The switching converters and the video scaler on our console's controller board need a shield, one per board, 30,000 a year. They sit inside a bare copper ground ring whose middle line is a rectangle of 83.6 x 53.6 mm. The board is 1.6 mm thick and we can put holes anywhere in the ring. Above the board there are 14.2 mm to a plastic deck. The converters get warm and there is no fan, so air has to get through. The shield must be grounded all the way round and must not shake loose when the console is carried. Room air, 0 to 40 °C.

Soldering grounds the shield and holds it at once, so this is a can of 0.4 mm DC01 steel with 3 µm of nickel to take the solder.

It is pierced, blanked and folded down on four sides in one die. The outside is 84 x 54 mm, which sets the middle of each wall on the ring. It stands 6.5 mm high and leaves 7.7 mm of air below the deck.

Sixteen legs at a 17 mm pitch, five on each long side and three on each short one, locate it. They are 1.2 mm wide and 2.2 mm long, so 0.6 mm shows beyond the board for the solder. The walls between them stand on the ring.

The corners stay open, because folding closed ones would need drawing. Fifteen 3 mm holes in the roof let the warm air out; at 1 GHz they are a hundredth of a wavelength.

CAD program (FreeCAD, mm):

```python
"""Controller cover. A can over scaler and converters. Its four walls stand on the board's ground ring, its legs are soldered in"""

import math

import FreeCAD as App
import Part
from FreeCAD import Vector

SHIELD = (84, 54, 6.5)
SHIELD_T = 0.4
SHIELD_R = 0.4
LEG_W = 1.2
LEG_L = 2.2
LEG_PITCH = 17
LEGS_X, LEGS_Y = [i * LEG_PITCH for i in range(-2, 3)], [i * LEG_PITCH for i in range(-1, 2)]
VENT_D = 3
VENTS = [(12 * i, 12 * j) for i in range(-2, 3) for j in range(-1, 2)]

SHIELD_BEND = SHIELD_R + SHIELD_T
SHIELD_ROOF, SHIELD_WALL = [size / 2 - SHIELD_BEND for size in SHIELD[:2]], SHIELD[2] - SHIELD_BEND


def side(half, out, legs):
    """A wall on the +y side with its bend to the roof and its legs."""
    mid = math.sqrt(0.5)
    x0 = SHIELD_BEND - half
    outer_top = Vector(x0, out, SHIELD[2])
    outer_mid = Vector(x0, out + SHIELD_BEND * mid, SHIELD_WALL + SHIELD_BEND * mid)
    outer_bend = Vector(x0, out + SHIELD_BEND, SHIELD_WALL)
    outer_foot = Vector(x0, out + SHIELD_BEND, 0)
    inner_foot = Vector(x0, out + SHIELD_R, 0)
    inner_bend = Vector(x0, out + SHIELD_R, SHIELD_WALL)
    inner_mid = Vector(x0, out + SHIELD_R * mid, SHIELD_WALL + SHIELD_R * mid)
    inner_top = Vector(x0, out, SHIELD[2] - SHIELD_T)
    profile = Part.Wire([
        Part.Arc(outer_top, outer_mid, outer_bend).toShape(),
        Part.LineSegment(outer_bend, outer_foot).toShape(),
        Part.LineSegment(outer_foot, inner_foot).toShape(),
        Part.LineSegment(inner_foot, inner_bend).toShape(),
        Part.Arc(inner_bend, inner_mid, inner_top).toShape(),
        Part.LineSegment(inner_top, outer_top).toShape(),
    ])
    wall = Part.Face(profile).extrude(Vector(2 * (half - SHIELD_BEND), 0, 0))
    pins = [
        Part.makeBox(LEG_W, SHIELD_T, LEG_L, Vector(x - LEG_W / 2, out + SHIELD_R, -LEG_L))
        for x in legs
    ]
    return wall.multiFuse(pins)


cover = Part.makeBox(
    2 * SHIELD_ROOF[0],
    2 * SHIELD_ROOF[1],
    SHIELD_T,
    Vector(-SHIELD_ROOF[0], -SHIELD_ROOF[1], SHIELD[2] - SHIELD_T),
)
for turn, (half, out), legs in ((0, SHIELD_ROOF, LEGS_X), (90, SHIELD_ROOF[::-1], LEGS_Y)):
    wall = side(half, out, legs)
    for a in (0, 180):
        cover = cover.fuse(wall.rotated(Vector(0, 0, 0), Vector(0, 0, 1), turn + a))
cover = cover.removeSplitter()

vents = [Part.makeCylinder(VENT_D / 2, SHIELD[2], Vector(x, y, 0)) for x, y in VENTS]
cover = cover.cut(vents)

result = cover
Part.show(result)
```
